- Carries one side of a lifting robot's deck on two posts.
- Datum: the rail's middle, y along it. The posts' top faces are at z = 0.
- Posts: 20 mm, at y = ±155, each with an M8 thread in its top. They may stand up to 1 mm off place. They are screwed on from above, before the deck goes on.
- Deck: a 4 mm plate, underside at z = 20, held by M5 countersunk screws at y = ±180. Its rim begins at y = ±357.
- Cross members join the inner side at y = ±225.
- Load: 680 N, at worst all on the rail's two ends, with up to 420 N on one of them.
- Indoor, dry. We need 600 a year.

Exactly 20 mm lies between posts and deck, and the load may sit on the overhanging ends, so I want a closed section of that height. Tube of 40 × 20 × 3 mm fits, welds easily to cross members and needs only a saw and a drill.

At 640 mm long it supports most of the deck and overhangs each post by 165 mm. An end load of 420 N gives 69,300 N·mm at the post. The screw holes weaken the tube just there, to a section modulus of about 1,050 mm³, so the stress is 66 MPa. S235 is enough.

At each post the lower wall has an 11 mm hole, which gives an M8 screw 1.5 mm of play all round. The upper wall has an 18 mm hole that passes the screw's head and a 16 mm washer. At y = ±180, 7 mm holes take M5 rivet nuts; their countersinks let the heads sit flush under the deck.

The model, in CadQuery:

```python
"""Carrier rail. Here z = 0 is the tube's mid-height, 10 mm above the posts' top faces."""

import cadquery as cq

DECK_FIX_Y = 180
RIVET_HOLE, RIVET_SINK = 7, 0.6
RAIL_W, RAIL_H, RAIL_T, RAIL_R, RAIL_L = 40, 20, 3, 4, 640
RAIL_HOLE, RAIL_ACCESS = 11, 18  # wide enough for the posts as they stand
BEAM_Y = 155
SIDES = (-1, 1)


def box_tube(length):
    bore = (
        cq.Workplane("XY")
        .box(RAIL_W - 2 * RAIL_T, length, RAIL_H - 2 * RAIL_T)
        .edges("|Y")
        .fillet(RAIL_R - RAIL_T)
    )
    return cq.Workplane("XY").box(RAIL_W, length, RAIL_H).edges("|Y").fillet(RAIL_R).cut(bore)


middle = cq.Workplane("XY")
top = cq.Workplane("XY", origin=(0, 0, RAIL_H / 2))
rail = (
    box_tube(RAIL_L)
    .copyWorkplane(middle)
    .pushPoints([(0, -BEAM_Y), (0, BEAM_Y)])
    .hole(RAIL_HOLE, RAIL_H)
    .copyWorkplane(top)
    .pushPoints([(0, -BEAM_Y), (0, BEAM_Y)])
    .hole(RAIL_ACCESS, RAIL_H / 2)  # the posts' screws go in through these
    .copyWorkplane(top)
    .pushPoints([(0, end * DECK_FIX_Y) for end in SIDES])  # rivet nuts, their heads sunk flush
    .cskHole(RIVET_HOLE, RIVET_HOLE + 2 * RIVET_SINK, 90, RAIL_T + 1)
)

result = rail
```
